Fingers, grit and bristles must stay out of a small belt drive on the end wall of a brush unit. Datum: the brush shaft's axis and the wall's flat outer face. The motor shaft is 90 mm above, adjustable by 1.5 mm each way. Both pulleys have flanges 36 mm across, and the shafts end 26 mm from the wall. The motor's screw heads reach 18.2 mm to either side of the centre line.

Two 16 mm posts stand on the wall, 34 mm either side of the centre line and 76 mm up. They end 30 mm out, where a frame plate may touch them, so stay below that. The brush shaft can come down to 30 mm above the glass; leave 5 mm there. The shaft lies up the slope of the glass, which can be 50 degrees; on two units in three the wall's outer face looks uphill, on the others downhill. Spray gets everywhere, and water mustn't collect. The cover comes off for belt changes. 120 a year.

I make it a one-piece cup, open toward the wall, so the wall itself closes it. At 120 a year an injection mould would cost more than it saves, so it is printed in PA12.

Inside, it is 40 mm wide with a round lower end of 20 mm radius. That leaves 2 mm beside the pulley flanges and almost as much beside the motor's screw heads. The top is 112 mm up, which clears the upper flange by 2.5 mm with the motor at its highest.

The walls are 2 mm. The cup is 29.5 mm deep, 0.5 mm short of the posts, and its floor clears the shaft ends by 1.5 mm. Outside it reaches 22 mm below the shaft, so 8 mm remains above the glass.

Two 3 mm ears, 28 mm out and 35 mm up, take M4 screws below the posts. A 4 mm hole in the lower end, close to the floor, drains it where the wall faces downhill. Where the wall faces uphill, that hole alone would leave water in the cup: it starts 21.5 mm from the wall, so on a 20 degree slope water would stand almost 8 mm deep against the wall, and deeper on a steeper one. So the rim has a notch at the lowest point of its round end, 4 mm wide and 4 mm deep from the wall's face, right through the 2 mm side.

The model, in CadQuery:

```python
"""Belt guard. A cup over the belt and both pulleys, screwed to the unit's end wall; a hole near its floor drains it where that wall faces downhill, and a notch in its rim where it faces uphill."""

import cadquery as cq

CLEAR = {3: 3.4, 4: 4.5, 5: 5.5, 6: 6.6}  # clearance holes, ISO 273
STANDOFF = 30
GUARD_R, GUARD_T, GUARD_TOP, GUARD_PLAY, GUARD_EAR = 20, 2, 22, 0.5, (28, 35, 3)  # the ears' place and thickness
MOTOR_Z = 90

GUARD_SCREWS = [(s * GUARD_EAR[0], GUARD_EAR[1]) for s in (-1, 1)]


def guard_outline(grow=0):
    r, top, corner = GUARD_R + grow, MOTOR_Z + GUARD_TOP + grow, 6 + grow
    return (
        cq.Workplane("XY")
        .moveTo(r, 0)
        .lineTo(r, top - corner)
        .tangentArcPoint((r - corner, top), relative=False)
        .lineTo(corner - r, top)
        .tangentArcPoint((-r, top - corner), relative=False)
        .lineTo(-r, 0)
        .threePointArc((0, -r), (r, 0))
        .close()
    )


depth = STANDOFF - GUARD_PLAY
guard = (
    cq.Workplane("XY")
    .moveTo(0, GUARD_EAR[1])
    .slot2D(2 * GUARD_EAR[0] + 12, 12)
    .pushPoints(GUARD_SCREWS)
    .circle(CLEAR[4] / 2)
    .extrude(GUARD_EAR[2])
    .union(guard_outline(GUARD_T).extrude(depth))
    .cut(guard_outline().extrude(depth - GUARD_T))
)
drain = (
    cq.Workplane("XZ", origin=(0, -GUARD_R - GUARD_T, depth - 3 * GUARD_T))
    .circle(4 / 2)
    .extrude(-2 * GUARD_T)
)
notch = cq.Workplane("XY", origin=(0, -GUARD_R - GUARD_T / 2, 0)).box(4, 2 * GUARD_T, 2 * 4)  # the notch reaches 4 from the wall
guard = guard.cut(drain).cut(notch)

result = guard
```
